A cap is needed over the resolver and wiring at the front of a press unit's motor, 300 a year, and it also carries the station's 12-pin receptacle: a 33 mm square flange with M3 screws on a 27 mm square and an 18 mm insert behind it. It fits a 41.46 mm step, 3 mm long, on the end shield; measured forward from that step's shoulder, the shield's 34 mm boss ends at 16.5 mm, with M2.5 threads on a 27 mm circle at 160° and 340°, and the resolver's clamp and screws reach 22.1 mm. A 4.2 mm brake cable leaves forward, 20 mm below the axis, through a grommet for a 5.5 mm hole, and a one-ear crimp clamp, 5.2 mm over its band, must stop a pull on it inside; the press's body lies 25 mm below the axis, or 24 mm when the motor is lowered its full 1 mm to slacken the belt, and the air holds dust and some oil.

The cap is 36 mm long, which leaves 14.5 mm between its front wall and the shield's boss for soldered leads and their slack. A 41.5 mm bore centres it on the shield.

The front wall is 5 mm thick. That gives the receptacle's M3 screws 5 mm of thread and sinks the cap's own two screw heads 2.7 mm, so that the receptacle's flange covers them. A 19 mm hole passes the insert.

The cable's hole reaches 20 + 2.75 = 22.75 mm from the axis, beyond the 22.5 mm radius of the round body. A lobe of R4 closes it with a 1.25 mm wall and clears the press's body by 1 mm at the motor's working height. With the motor fully lowered nothing is left of that 1 mm and the lobe touches the body; the belt is slack there and the motor stands still, so the touch only ends its way down. The hole goes on as a groove behind the front wall, where the crimp clamp lies with its ear against the wall. A block 36 mm high squares off the right side.

This outline isn't round, so the cap is milled from 6061. Outline and holes are cut while it is solid, and it is hollowed last, in soft jaws, because its wall is only 1.75 mm. It is then anodised.

CAD program (build123d, mm):

```python
"""Motor cap. The receptacle hides its two screws; the brake's cable leaves under it.

The origin is on the axis in the front face, and y runs to the rear: the shield's shoulder is at y = 36.
"""

import functools
import math
from build123d import *

FRONT = (0, -1, 0)
REAR = (0, 1, 0)
RIGHT = (1, 0, 0)
MILLED_EDGE = 0.3
PITCH = {2.5: 0.45, 3: 0.5, 4: 0.7, 5: 0.8, 6: 1}
CLEAR = {2.5: 2.9, 3: 3.4, 4: 4.5, 5: 5.5, 8: 9}
COUNTERBORE = {2.5: (5, 2.7), 3: (6, 3.2), 4: (8, 4.4), 5: (9.5, 5.4)}
CAP_D = 45
CAP_L = 36
TERMINAL_W, TERMINAL_H, TERMINAL_R = 23.5, 36, 1
OUTLET_R, OUTLET_DROP, CAP_BLEND = 4, 20, 6.5
CAP_BORE = 41.5
CAP_END = 5
OUTLET_D = 5.5
OUTLET_L = 20
BOSS_PCD = 27
RECEPTACLE_HOLES = 27
INSERT_WAY = 19


def across(y=0):
    """The plane across the axis at y, with x to the right and its own y upward."""
    return Plane.XZ.offset(-y)


def facing(point, way, x_dir=None):
    """The place at point whose z axis points that way."""
    return Location(Plane(origin=point, z_dir=way, x_dir=x_dir or (REAR if abs(way[0]) == 1 else RIGHT)))


def on_circle(d, angles):
    return [(d / 2 * math.cos(math.radians(a)), d / 2 * math.sin(math.radians(a))) for a in angles]


def on_face(points, y, way, z=0):
    """Places for holes or screws in a face across the axis that looks that way."""
    return [facing((u, y, z + v), way) for u, v in points]


def corners(dx, dz, z=0):
    return [(sx * dx / 2, z + sz * dz / 2) for sx in (-1, 1) for sz in (-1, 1)]


CAP_SCREWS = on_circle(BOSS_PCD, (340, 160))
RECEPTACLE_SCREWS = corners(RECEPTACLE_HOLES, RECEPTACLE_HOLES)
OUTLET_SEAT = facing((0, 0, -OUTLET_DROP), FRONT)


@functools.cache
def hole(*steps, point=False, mouth=0):
    """What drills take out below z = 0. Steps are (diameter, depth)."""
    outline, top = [(0, 0)], 0
    for d, depth in steps:
        outline += [(d / 2, -top), (d / 2, -depth)]
        top = depth
    if mouth:
        outline[1:2] = [(steps[0][0] / 2 + mouth, 0), (steps[0][0] / 2, -mouth)]
    with BuildPart() as cutter:
        with BuildSketch(Plane.XZ):
            Polygon(*outline, (0, -top - 0.3 * d * point), align=None)
        revolve(axis=Axis.Z)
    return cutter.part


def counterbored(d, through):
    return hole(COUNTERBORE[d], (CLEAR[d], through))


def cap_outline():
    with BuildSketch() as outline:
        Circle(CAP_D / 2)
        RectangleRounded(TERMINAL_W, TERMINAL_H, TERMINAL_R, align=(Align.MIN, Align.CENTER))
        with Locations((0, -OUTLET_DROP)):
            Circle(OUTLET_R)
        fillet([v for v in outline.vertices() if math.isclose(math.hypot(v.X, v.Y), CAP_D / 2)], CAP_BLEND)
    return outline.sketch


with BuildPart() as cap:
    extrude(across() * cap_outline(), CAP_L, dir=REAR)
    chamfer(cap.edges().filter_by(Plane.XZ), MILLED_EDGE)
    with Locations(facing((0, CAP_L, 0), REAR)):
        add(hole((CAP_BORE, CAP_L - CAP_END), (INSERT_WAY, CAP_L), mouth=MILLED_EDGE), mode=Mode.SUBTRACT)
    with Locations(*on_face(CAP_SCREWS, 0, FRONT)):
        add(counterbored(2.5, CAP_END), mode=Mode.SUBTRACT)
    with Locations(*on_face(RECEPTACLE_SCREWS, 0, FRONT)):
        add(hole((3, CAP_END + 2 * PITCH[3])), mode=Mode.SUBTRACT)
    with Locations(OUTLET_SEAT):
        add(hole((OUTLET_D, OUTLET_L)), mode=Mode.SUBTRACT)

result = cap.part
```
